The robot charges through two pads in its underside, which settle on sprung pins in the dock. Design the pad. Datum: the point where the pin touches, 9.5 mm above the floor; z up, x across the robot.

The tub's floor runs from z = 0.5 to 2.7 and has a window of 12.4 mm along x by 8.4. Two plastic bosses, 4.8 mm across with 1.7 mm holes, stand at x = ±10 and end at z = 8.5. The next pad is 30 mm away along x; keep at least 2 mm between the metal parts. A wire has to be joined on the inside.

The pin presses upward with a newton or two, and the robot may land up to 5 mm off centre across and 3 along. The pad carries 12 V, 1.2 A, and gets damp from mopped floors. 60,000 a year.

The pad has to reach down from the bosses, through the window and just past the floor. A hat shape does that in one strip of metal: a 12 × 8 mm face, two walls 8.5 mm high and two flanges on the bosses. The face stands 0.5 below the tub's floor and, less its rounded ends, catches a pin that lands 5 mm off across or 3 along.

Brass C260 bends well, solders well and conducts: even 20 mm of an 8 × 0.5 mm strip has only 0.3 mΩ. Nickel plating keeps the face bright on damp floors.

At 60,000 a year a progressive die pierces the screw holes, makes the four bends and parts the strip. The inside radius is 0.5 mm, equal to the sheet. The 2.5 mm holes start more than 2 mm from the bends, so they stay round. The flanges end at x = ±13.5, which leaves 3 mm to the next pad. The wire is soldered inside the hat.

The part in CadQuery (millimetres):

```python
"""Contact. A hat-shaped charging pad; z = 0 is the face that meets the dock"""

import math
import cadquery as cq

CLEAR = 2.5
LOW_BOSS = 18
CONTACT_SIZE = (12, 8)
CONTACT_T = 0.5
CONTACT_SPAN = 10
CONTACT_FACE = 9.5
CONTACT_BEND, CONTACT_END = 0.5, 13.5

x, t, high = CONTACT_SIZE[0] / 2, CONTACT_T, LOW_BOSS - CONTACT_FACE
half = [(x, 0), (x, high), (CONTACT_END, high), (CONTACT_END, high + t), (x - t, high + t), (x - t, t)]
contact = (
    cq.Workplane("XZ", origin=(0, CONTACT_SIZE[1] / 2, 0))
    .polyline(half + [(-u, v) for u, v in half[::-1]])
    .close()
    .extrude(CONTACT_SIZE[1])
)
for corners, r in (((half[0], half[4]), CONTACT_BEND + t), ((half[1], half[5]), CONTACT_BEND)):
    contact = (
        contact.edges("|Y")
        .filter(lambda e: any(math.dist((abs(e.Center().x), e.Center().z), c) < 0.01 for c in corners))
        .fillet(r)
    )
contact = (
    contact.copyWorkplane(cq.Workplane("XY", origin=(0, 0, high + t)))
    .rarray(2 * CONTACT_SPAN, 1, 2, 1)
    .hole(CLEAR)
)

result = contact
```
